- Holds a small row camera on top of a robot's post and lets it be set at least 15 degrees nose down.
- Camera: 34 wide, 36 long, 26 high, the four edges that run from side to side rounded by 4. A lens barrel of 20 diameter stands 14 out in front. Mass 80 g. An M4 thread, 8 deep, in the middle of each side is its tilt axis.
- Datum: midway between two M4 threads in the post's flat top, 20 apart from side to side.
- Tilt axis: 11 ahead of the datum and 25 above the top.
- A cable grommet of 12 diameter sits 25 behind the datum and must stay free.
- Jolts, rain, sun, now and then a branch.
- 10 a year.

A one-off shape with rounded ears, ten times a year, suits printing in nylon powder: no tool, no supports, and PA12 is tough enough for a branch.

It is a U with a 34.4 mm gap for the 34 mm camera. Printed nylon can come out 0.3 mm narrow, and a gap of just the camera's width would then be too tight for it to go in; this one still leaves 0.1 mm. The two side screws draw the ears in and clamp the camera at any tilt. The ears are 13.8 mm thick; M4 × 20 screws then reach 6.2 mm into the camera. They rise 27 mm above the tilt axis, well over the camera's top, and take a knock from above or from the side first. From ahead the lens barrel does, as it stands 10 mm out past them. Their upper corners are rounded by 12 mm.

The base is 7 mm thick. With the axis at 25 mm, the camera turns almost 19 degrees nose down before the lens barrel meets the base's front edge. The two screw holes lie 11 mm behind the axis, inside the gap, where a key reaches them before the camera goes in. The base is 44 mm long and ends 8 mm short of the grommet.

The model, in build123d:

```python
"""Camera yoke. The origin lies on the post's top, right under the tilt axis and so 11 ahead of the brief's datum. Y is forward, Z up."""

from functools import cache
from build123d import *

YOKE_W = 62
YOKE_L = 44
YOKE_H = 52
YOKE_EAR = 13.8  # leaves a gap of 34.4 for the camera's 34, as a print can come out 0.3 narrow
YOKE_BASE = 7
YOKE_SCREWS = (20, -11)
CAMERA_Z = 25
CLEAR = {3: 3.4, 4: 4.5, 5: 5.5, 6: 6.6, 8: 9, 10: 11}
UP = (Align.CENTER, Align.CENTER, Align.MIN)


def holes(d, points, depth, plane=Plane.XY):
    """Round holes from a plane, along its normal."""
    with BuildSketch(plane) as spots:
        with Locations(*points):
            Circle(d / 2)
    extrude(spots.sketch, amount=depth, mode=Mode.SUBTRACT)


YOKE_HOLES = [(way * YOKE_SCREWS[0] / 2, YOKE_SCREWS[1]) for way in (1, -1)]


@cache
def make_camera_yoke():
    with BuildPart() as yoke:
        with BuildSketch(Plane.YZ) as ear:
            Rectangle(YOKE_L, YOKE_H, align=(Align.CENTER, Align.MIN))
            fillet(ear.vertices().group_by(Axis.Y)[-1], 12)
        extrude(amount=YOKE_W / 2, both=True)
        with Locations((0, 0, YOKE_BASE)):
            Box(YOKE_W - 2 * YOKE_EAR, YOKE_L, YOKE_H, align=UP, mode=Mode.SUBTRACT)
        holes(CLEAR[4], YOKE_HOLES, YOKE_BASE)
        holes(CLEAR[4], [(0, CAMERA_Z)], YOKE_W, Plane.YZ.offset(-YOKE_W / 2))
    return yoke.part


result = make_camera_yoke()
```
